A holding brake's friction disc must grip the motor's shaft against 1 Nm, yet slide along it by a few tenths of a millimetre. The part between them sits on a 13.96 mm seat with two flats 12.5 mm apart, against a 16 mm shoulder. Counted from that shoulder, the 3 mm thick disc lies from 0.6 mm in front to 2.4 mm behind, and the inner ring of a ball bearing, 12 mm in the bore and about 17 mm across, starts at 4 mm. The disc is a pressed phenolic lining, put on from the bearing's side, and its rubbing rim begins at 38 mm diameter. Make 20,000 a year.

Phenolic is weak in bearing, so the torque is spread over twelve splines, 2.4 mm wide, between 22 and 25 mm. At a mean radius of 11.75 mm, 1 Nm is 85 N, or 7 N a spline if all share it.

Such an outline would be slow to cut but comes straight out of a powder press. The hub is therefore sintered steel, and only its hole is broached, to 0.06 mm over the shaft's seat and flats. Retaining compound can fill that play.

The splines are 3 mm long, which reaches past the disc and lets it float. A 17 mm nose carries on to 4 mm and meets the bearing's inner ring without touching the outer one.

The splines' rear ends are bevelled over 0.4 mm to lead the disc on, and the front of the hole is bevelled for the shaft. The splines' bevel ends in a small flat, since a feather edge on the punch would break.

CAD program (CadQuery, mm):

```python
"""Brake hub, finished; with stock above 0, its hole is as it leaves the press.

z = 0 is the face against the shaft's shoulder, and the bearing lies toward -z.
"""

import cadquery as cq

WAIST_D = 16
HUB_SEAT_D = 13.96
HUB_FLATS = 12.5
SPLINES = 12
SPLINE_ROOT = 22
SPLINE_TIP = 25
SPLINE_W = 2.4
SPLINE_LEAD_IN = 0.4
BRAKE_HUB_L = 4
SPLINE_L = 3
BRAKE_HUB_NOSE = 17
BRAKE_HUB_PLAY = 0.06


def section(corners):
    """Half section (radius, z), revolved."""
    return cq.Workplane("XZ").polyline(corners).close().revolve(360, (0, 0, 0), (0, 1, 0))


def spline():
    """The hub's splined body."""
    teeth = (
        cq.Workplane("XY")
        .polarArray(SPLINE_ROOT / 2, 0, 360, SPLINES)
        .rect(SPLINE_TIP - SPLINE_ROOT, SPLINE_W)
        .extrude(-SPLINE_L)
        .edges("|Z")
        .fillet(0.5)
    )
    return cq.Workplane("XY").circle(SPLINE_ROOT / 2).extrude(-SPLINE_L).union(teeth)


def hub_hole(grown=0):
    flats = (
        cq.Workplane("XY")
        .rect(HUB_FLATS + BRAKE_HUB_PLAY + 2 * grown, WAIST_D)
        .extrude(-BRAKE_HUB_L)
    )
    return (
        cq.Workplane("XY")
        .circle((HUB_SEAT_D + BRAKE_HUB_PLAY) / 2 + grown)
        .extrude(-BRAKE_HUB_L)
        .intersect(flats)
    )


def hub_lead_in():
    """The hole's lead-in, its round sides and its flats leaning in by 45 degrees."""
    r = (HUB_SEAT_D + BRAKE_HUB_PLAY) / 2 + 0.05
    x = (HUB_FLATS + BRAKE_HUB_PLAY) / 2 + 0.05
    depth = SPLINE_LEAD_IN
    flats = (
        cq.Workplane("XZ")
        .polyline([(-x - depth, 0), (x + depth, 0), (x, -depth), (-x, -depth)])
        .close()
        .extrude(WAIST_D / 2, both=True)
    )
    return section([(0, 0), (r + depth, 0), (r, -depth), (0, -depth)]).intersect(flats)


stock = 0

tip = SPLINE_TIP / 2
# the nose that the rear bearing's inner ring stands on
nose = cq.Workplane("XY").circle(BRAKE_HUB_NOSE / 2).extrude(-BRAKE_HUB_L)
hub = spline().union(nose).cut(hub_hole(-stock))
# lead-ins for the disc and the shaft; each ends in a flat, which spares the punch a feather edge
hub = hub.cut(
    section([
        (tip - 0.9, -SPLINE_L),
        (tip - 0.2, SPLINE_LEAD_IN - SPLINE_L),
        (tip + 1, SPLINE_LEAD_IN - SPLINE_L),
        (tip + 1, -SPLINE_L),
    ])
).cut(hub_lead_in())

result = hub
```
